A toothed belt runs with its flat back on this wheel, which turns with the outer ring of a ball bearing.

Requirements, from the bearing's axis and its engine-side face (z = 0, + away from the engine):

- Bearing: 40 mm outside (0 / −0.011), 12 mm wide, 0.6 mm edge radius. Seals inside 36.5 mm, sunk 0.3 mm. Play is 0.025 to 0.045 mm and must not be used up; 0.36 of any interference comes off it.
- Belt: 19 mm wide, centred at z = 6.3, fitted from the front, tending to run toward the engine. Bend it round 50 mm or more.
- Load: 500 N radial, fixed in direction; 150 N sideways toward the engine.
- Room: a plate at z = −9, a cover at z = 24, a bolt socket 35.1 mm from the axis.
- Low mass. Belt dust, −30 to 120 °C. Press tools hold no bearing fit.
- Yearly need: 200,000.

Low mass and a large run point to a single pressing: 1.8 mm deep-drawing steel (DC04, listed as DC01), drawn, then reverse-drawn so that an inner tube folds back inside the belt face. A solid ring would weigh about twice as much.

The belt face is 60 mm across, which leaves 6.7 mm between the tubes for the tool. Its 21 mm straight part leaves the belt 1 mm each side. One flange, 69.5 mm across, stops the belt on the engine side and stays inside the socket's limit.

The load keeps its direction while the wheel turns, so a loose ring would creep. The seat is pressed 0.3 mm small per side, then bored and plated to 39.941–39.966 mm, 0.023 to 0.059 mm tight. That takes at most 0.021 mm of play.

A lip with a 34 mm hole stops the outer ring and clears the sunk seal. Toward the engine only the force fit holds the wheel; its grip needs testing.

CAD program (CadQuery, mm):

```python
"""Wheel."""

from math import cos, radians, tan
import cadquery as cq

BEARING_D = 40
WHEEL_T, WHEEL_TOP = 1.8, 19.5
BELT_D, BELT_W = 60, 21
FOLD_R, MOUTH_R, ROOT_R = 2.7, 5, 1  # the fold keeps half a thickness inside
FLANGE_D, FLANGE_SLOPE = 69.5, 6
SEAT_D, SEAT_R = BEARING_D - 0.034, 0.5  # S7, ISO 286: 0.023 to 0.059 tight on the 6203 outer ring
SEAT_STOCK = 0.3
LIP_D, LIP_R = 34, 1


def round_corners(sketch, *corners):
    for (x, y), radius in corners:
        sketch.reset().vertices(cq.selectors.NearestToPointSelector((x, y, 0))).fillet(radius)
    return sketch.reset()


def wheel_section(start_r, end_r):
    """The sheet as pressed: lip, inner tube, web, belt face and flange."""
    tube_r, belt_r = SEAT_D / 2 - SEAT_STOCK, BELT_D / 2
    root_z = WHEEL_TOP - FOLD_R - BELT_W - ROOT_R * tan(radians(45 - FLANGE_SLOPE / 2))
    slope = tan(radians(FLANGE_SLOPE))
    under_z = root_z - WHEEL_T / cos(radians(FLANGE_SLOPE))  # underside of the flange, at belt_r

    face = [(tube_r, SEAT_STOCK), (tube_r, WHEEL_TOP), (belt_r, WHEEL_TOP), (belt_r, root_z)]
    back = [
        (tube_r + WHEEL_T, SEAT_STOCK - WHEEL_T),
        (tube_r + WHEEL_T, WHEEL_TOP - WHEEL_T),
        (belt_r - WHEEL_T, WHEEL_TOP - WHEEL_T),
        (belt_r - WHEEL_T, under_z + WHEEL_T * slope),
    ]
    start = (start_r, SEAT_STOCK)
    outline = [
        start,
        *face,
        (end_r, root_z - (end_r - belt_r) * slope),
        (end_r, under_z - (end_r - belt_r) * slope),
        *reversed(back),
        (start_r, SEAT_STOCK - WHEEL_T),
        start,
    ]
    face_radii = [LIP_R, MOUTH_R, FOLD_R, ROOT_R]
    back_radii = [LIP_R + WHEEL_T, MOUTH_R - WHEEL_T, FOLD_R - WHEEL_T, ROOT_R + WHEEL_T]
    return round_corners(
        cq.Sketch().polygon(outline),
        *zip(face, face_radii),
        *zip(back, back_radii),
    )


wheel = (
    cq.Workplane("XZ")
    .placeSketch(wheel_section(LIP_D / 2, FLANGE_D / 2))
    .revolve(360, (0, 0, 0), (0, 1, 0))
)

# bearing seat
seat = (
    cq.Workplane("XY")
    .circle(SEAT_D / 2)
    .extrude(WHEEL_TOP)
    .faces("<Z")
    .edges()
    .fillet(SEAT_R)
)

result = wheel.cut(seat)
```
